This piece is the hinge between a trolley's frame and its load platform. Measured from the middle of the cart, the frame's uprights run from 117.1 to 132.9 mm on each side, and the platform's sides from 99.4 to 115.3 mm. Washers with a 5.3 mm bore fill the gaps; the holes in the tubes are 5.5 mm.

The platform folds through about 90 degrees a few times a day. In the worst case each side passes 426 N from platform to frame. The hinge must never come apart in use, and no one needs to take it out.

Outside the uprights there's little room: a tyre turns 10 mm below the hinge's axis, and a wire runs 8.6 mm above it. Wet streets. 100,000 a year.

One rod through everything keeps both sides in line and costs less than two pins. The washers set its diameter at 5 mm. Shear is 426 / 19.6 mm² = 22 MPa. Bending is the harder test: from the middle of the platform's 1.5 mm wall to the middle of the upright's 1.2 mm wall the load crosses 3.15 mm, which gives 426 × 3.15 / 12.3 mm³ = 109 MPa. Plain S355 steel yields at 355 MPa, so it is strong enough, and it is soft enough to press flat.

To keep it in, both ends are pinched into upright blades 2 mm thick and 9.8 mm tall, which can't pass the 5.5 mm holes. They reach 4.9 mm above and below the axis, clear of the tyre and the wire. Each pinch begins 0.6 mm inside the upright's outer face, so the rod has little end play. It is 288.7 mm long over the blades.

One end is pinched beforehand and the other after the rod is in. Black zinc plating suits that order, because it still protects the steel after pressing.

The model, in FreeCAD:

```python
"""Pivot rod."""

import math

import FreeCAD as App
import Part
from FreeCAD import Vector

TUBE = 15.875
ROD = 5
FRAME_Y = 125
ROD_FLAT = 6
PIVOT_ROD_L = 2 * FRAME_Y + TUBE + 2 * (1.2 * ROD + ROD_FLAT - 0.6)  # the pinches begin just inside the holes


def rounded_rect(width, height, r, y):
    """Wire of a rectangle with round corners, centred on the Y axis at y."""
    a, b = width / 2, height / 2
    k = r * (1 - math.sqrt(0.5))
    curves = [
        Part.LineSegment(Vector(r - a, y, -b), Vector(a - r, y, -b)),
        Part.Arc(Vector(a - r, y, -b), Vector(a - k, y, k - b), Vector(a, y, r - b)),
        Part.LineSegment(Vector(a, y, r - b), Vector(a, y, b - r)),
        Part.Arc(Vector(a, y, b - r), Vector(a - k, y, b - k), Vector(a - r, y, b)),
        Part.LineSegment(Vector(a - r, y, b), Vector(r - a, y, b)),
        Part.Arc(Vector(r - a, y, b), Vector(k - a, y, b - k), Vector(-a, y, b - r)),
        Part.LineSegment(Vector(-a, y, b - r), Vector(-a, y, r - b)),
        Part.Arc(Vector(-a, y, r - b), Vector(k - a, y, k - b), Vector(r - a, y, -b)),
    ]
    return Part.Wire([c.toShape() for c in curves])


def pinched(d, length, flat):
    """Rod from y = 0 to length, whose far end is pressed flat and stands upright."""
    neck = length - flat
    blade = rounded_rect(0.4 * d, 1.96 * d, 0.2, neck)
    shoulder = rounded_rect(d, d, 0.49 * d, neck - 1.2 * d)
    pinch = Part.makeLoft([blade, shoulder], True)
    tip = Part.Face(blade).extrude(Vector(0, flat, 0))
    rod = Part.makeCylinder(d / 2, neck - 1.2 * d, Vector(0, 0, 0), Vector(0, 1, 0))
    return rod.fuse(pinch).fuse(tip)


rod = pinched(ROD, PIVOT_ROD_L / 2, ROD_FLAT)
rod = rod.fuse(rod.mirror(Vector(0, 0, 0), Vector(0, 1, 0)))  # this end is pinched once the rod is in

result = rod
Part.show(result)
```
